Leaking microtubes must not spray out of a centrifuge rotor. This lid seals the ring-shaped space over the tubes, and users want to see them through it. Heights are from the underside of the drive head.

The rotor has two O-rings of 2.5 mm cord, to be squeezed by 20%. Their grooves have their bottoms at radius 43.5 (height 37.8) and 67.5 (height 60). The rotor's bores there have radii of 41.9 and 65.9, and end below on floors at heights 34 and 55. Its rim ends at height 64, radius 71. Inside, the hub's flange has a radius of 38 up to height 40. Tube caps stand between radius 50 and 62, up to about height 57.

A knob turns in the lid's centre. Its neck has a radius of 14, its flange presses down at height 74, and a circlip with its top at 65.45 lifts the lid off.

It spins at 16,000 rpm and is autoclaved at 121 °C again and again. 3,000 a year.

Clear, and steamed at 121 °C again and again: that points to PSU, where polycarbonate would lose strength. At 3,000 a year one injection mould with a straight pull makes the lid whole.

Two skirts, at radius 41.5 and 65.5, slide inside the O-rings and leave 2 mm for the 2.5 mm cord, the 20% asked for. No hole leads out of the space between them. The rings lie outside the skirts, which spinning widens toward them. Sloping lead-ins at the tips spread the rings gently.

The inner skirt is 2 mm thick above its lead-in, and so passes between hub flange and rotor with 1.5 and 0.4 mm to spare. Both skirts have 0.6 degrees of draft. All four inner corners at their roots have a radius of 0.5 mm, because PSU is sensitive to notches, and at sharp corners can crack after many runs and steamings. Under the brim this rounding clears the edge of the rotor's bore by 0.25 mm.

Top and brim are 2.5 mm thick. At the rim a free ring carries 1,240 × 119² = 18 MPa, which PSU stands. The brim stays 0.3 mm above the rotor, so it never stops the knob early.

A boss round the knob's neck ends 0.15 mm above the circlip, so the knob turns freely.

The model, in FreeCAD:

```python
"""Rotor lid. Its two skirts shut the tubes in a ring-shaped room that no hole leads out of; spinning presses both tighter."""

import FreeCAD as App
import Part
from FreeCAD import Vector
from math import radians, sin, tan


def slope(angle):
    return tan(radians(angle))


RIM_R = 71
RIM_TOP = 64
ORING, ORING_ROOM, ORINGS = 2.5, 2, [(82, 37.8), (130, 60)]  # bore and height of the inner and the outer one; 50 Shore A, greased like the knob's thread
KNOB_NECK_R = 14
KNOB_FLANGE = 74
CLIP_Z = 64
CLIP_T = 1.5


def outline(points):
    """A face through corners (u, v) or (u, v, radius)."""
    corners = [Vector(p[0], 0, p[1]) for p in points]
    bends = []
    for i, p in enumerate(points):
        corner = corners[i]
        if len(p) == 2:
            bends.append([corner])
            continue
        r = p[2]
        back = (corners[i - 1] - corner).normalize()
        ahead = (corners[(i + 1) % len(corners)] - corner).normalize()
        half = back.getAngle(ahead) / 2
        start = corner + back * (r / tan(half))
        middle = corner + (back + ahead).normalize() * (r / sin(half) - r)
        end = corner + ahead * (r / tan(half))
        bends.append([start, middle, end])
    edges = []
    for i, bend in enumerate(bends):
        edges.append(Part.LineSegment(bends[i - 1][-1], bend[0]).toShape())
        if len(bend) == 3:
            edges.append(Part.Arc(*bend).toShape())
    return Part.Face(Part.Wire(edges))


ORING_GROOVES = [(d / 2 + ORING, z - 1.7, z + 1.7) for d, z in ORINGS]
LID_PLUGS = [r - ORING_ROOM for r, _, _ in ORING_GROOVES]
LID_BRIM, LID_BOSS, LID_T = RIM_TOP + 0.3, CLIP_Z + CLIP_T + 0.1, 2.5
LID_CEILING = KNOB_FLANGE - LID_T


def lid_plug(k, inner_root, outer_root):
    """A skirt that slides into an O-ring: 2 thick above its lead-in, with draft, and rounded at its root against cracks."""
    r, tip = LID_PLUGS[k], ORINGS[k][1] - 3.2
    return [(r - 2 - (inner_root - tip) * slope(0.6), inner_root, 0.5), (r - 2, tip), (r - 0.8, tip), (r - 0.02, tip + 1.6), (r + (outer_root - tip - 3.2) * slope(0.6), outer_root, 0.5)]


LID_INSIDE = [(KNOB_NECK_R + 0.1, KNOB_FLANGE), (KNOB_NECK_R + 0.2, LID_BOSS), (KNOB_NECK_R + LID_T, LID_BOSS), (KNOB_NECK_R + LID_T + 0.1, LID_CEILING, 1),
              *lid_plug(0, LID_CEILING, LID_CEILING), (57, LID_CEILING, 6), *lid_plug(1, LID_BRIM + LID_T, LID_BRIM), (RIM_R, LID_BRIM)]
profile = [*LID_INSIDE, (RIM_R - 0.03, LID_BRIM + LID_T, 0.8), (66.2, LID_BRIM + LID_T, 1), (58, KNOB_FLANGE, 8)]

result = outline(profile).revolve(Vector(0, 0, 0), Vector(0, 0, 1), 360)
Part.show(result)
```
